Your part is the worm and its shaft for a hand-cranked rotary table. Positions run outwards along its axis from the point of mesh.

The bronze wheel has 36 teeth of module 1.25, a 45.16 mm pitch diameter, a 20 degree pressure angle, and a 4.8 degree right-hand helix. It lies 30 mm away, centre to centre. One turn of the crank must move it one tooth, and the wheel must not drive back.

A sleeve with a 10 mm bore supports the shaft from 21 to 66.5 and takes thrust on its inner end. The shaft goes in through the sleeve's 18 mm housing bore, 0.3 mm off centre. A 1 mm washer and a dial follow, then the handwheel from 80.7, with a 10 mm bore 12 mm deep, an M5 set screw at 84.9 and an M5 end screw that must be able to set the end play.

Tooth force is 410 N along the axis, hand torque 0.9 N m. The worm must outlast the wheel. Yearly: 1,500.

A single thread with a lead of 3.94 mm on a 14.84 mm pitch diameter gives a lead angle of 4.8 degrees, low enough to hold by friction. The worm is 17.3 mm over its crests. With the 0.3 mm offset it needs 17.9 mm, so it just passes the 18 mm bore.

I turn the shaft from 42CrMo4 and cut the worm on the lathe, with a neck beyond it for the tool to run out. Nitriding hardens the flanks with little distortion, and then journal and shoulder are ground. A 0.2 mm undercut at the shoulder clears the grinding wheel's corner.

The worm hangs outside its bearing. The tooth forces bend the 9.6 mm undercut to about 80 MPa, which is easily carried.

The shaft ends at 92.2, 0.5 mm short of the handwheel's floor, so the end screw draws the handwheel up and sets the play. A flat 11 mm long takes the set screw and the torque.

The model, in CadQuery:

```python
"""Worm shaft."""

from math import cos, pi, radians, tan
import cadquery as cq

EDGE = 0.5  # chamfer of the shaft's two ends
UNDERCUT_W, UNDERCUT_DEPTH = 2, 0.2
MODULE, TEETH, HELIX, PRESSURE, CENTRES = 1.25, 36, 4.8, 20, 30
WHEEL_PD = MODULE * TEETH / cos(radians(HELIX))
LEAD = pi * WHEEL_PD / TEETH
WORM_PD, WORM_D, WORM_ROOT, WORM_NECK = 2 * CENTRES - WHEEL_PD, 17.3, 11.7, 11.3
WORM_FROM, WORM_TO, SHOULDER_FROM, SHOULDER_TO = -9, 11, 17, 21
SHAFT_D = 10
JOURNAL_D = 9.98
THRUST_D = 16
TAKE_UP = 0.5
COLLAR_TO = 66.5
DIAL_L = 14
DIAL_GAP = 0.2
DIAL_FROM = COLLAR_TO + DIAL_GAP
HAND_FROM = DIAL_FROM + DIAL_L
HAND_BORE = 12
SHAFT_TO = HAND_FROM + HAND_BORE - TAKE_UP
FLAT_AT, FLAT_L, END_SCREW, END_TAP, END_DRILL = 4.3, 11, 5, 10.5, 14
CORE = {4: 3.3, 5: 4.2, 6: 5, 8: 6.8}


def tapped(d, thread, depth):
    """A tapped blind hole down from the shaft's end, with the drill's point."""
    core = CORE[d] / 2
    return (
        cq.Workplane("XZ", origin=(0, 0, SHAFT_TO))
        .polyline([
            (0, 0),
            (d / 2, 0),
            (d / 2, -thread),
            (core, -thread),
            (core, -depth),
            (0, -depth - core / tan(radians(59))),
        ])
        .close()
        .revolve(360, (0, 0), (0, 1))
    )


def worm_gap(d):
    """Width of the worm's groove at that diameter."""
    return LEAD / 2 + (d - WORM_PD) * tan(radians(PRESSURE))


turn = (
    cq.Workplane("XZ")
    .polyline([
        (d / 2, side * worm_gap(d) / 2)
        for d, side in ((WORM_ROOT, 1), (WORM_ROOT, -1), (WORM_D + 1, -1), (WORM_D + 1, 1))
    ])
    .close()
    .sweep(cq.Wire.makeHelix(LEAD, LEAD, WORM_PD / 2), isFrenet=True)
)

shaft = (
    cq.Workplane("XY", origin=(0, 0, WORM_FROM))
    .circle(WORM_D / 2).extrude(WORM_TO - WORM_FROM)
    .faces(">Z").workplane().circle(WORM_NECK / 2).extrude(SHOULDER_FROM - WORM_TO)
    .faces(">Z").workplane().circle(THRUST_D / 2).extrude(SHOULDER_TO - SHOULDER_FROM)
    .faces(">Z").workplane().circle(SHAFT_D / 2 - UNDERCUT_DEPTH).extrude(UNDERCUT_W)
    .faces(">Z").workplane().circle(JOURNAL_D / 2).extrude(SHAFT_TO - SHOULDER_TO - UNDERCUT_W)
    .faces("<Z or >Z").edges().chamfer(EDGE)
)
for i in range(round(WORM_FROM / LEAD) - 1, round(WORM_TO / LEAD) + 1):
    shaft = shaft.cut(turn.translate((0, 0, i * LEAD)))

# flat for the handwheel's set screw
flat = cq.Workplane("XY", origin=(FLAT_AT, 0, SHAFT_TO - FLAT_L)).box(
    SHAFT_D, SHAFT_D, FLAT_L, centered=(False, True, False)
)
shaft = shaft.cut(flat).cut(tapped(END_SCREW, END_TAP, END_DRILL))

result = shaft
```
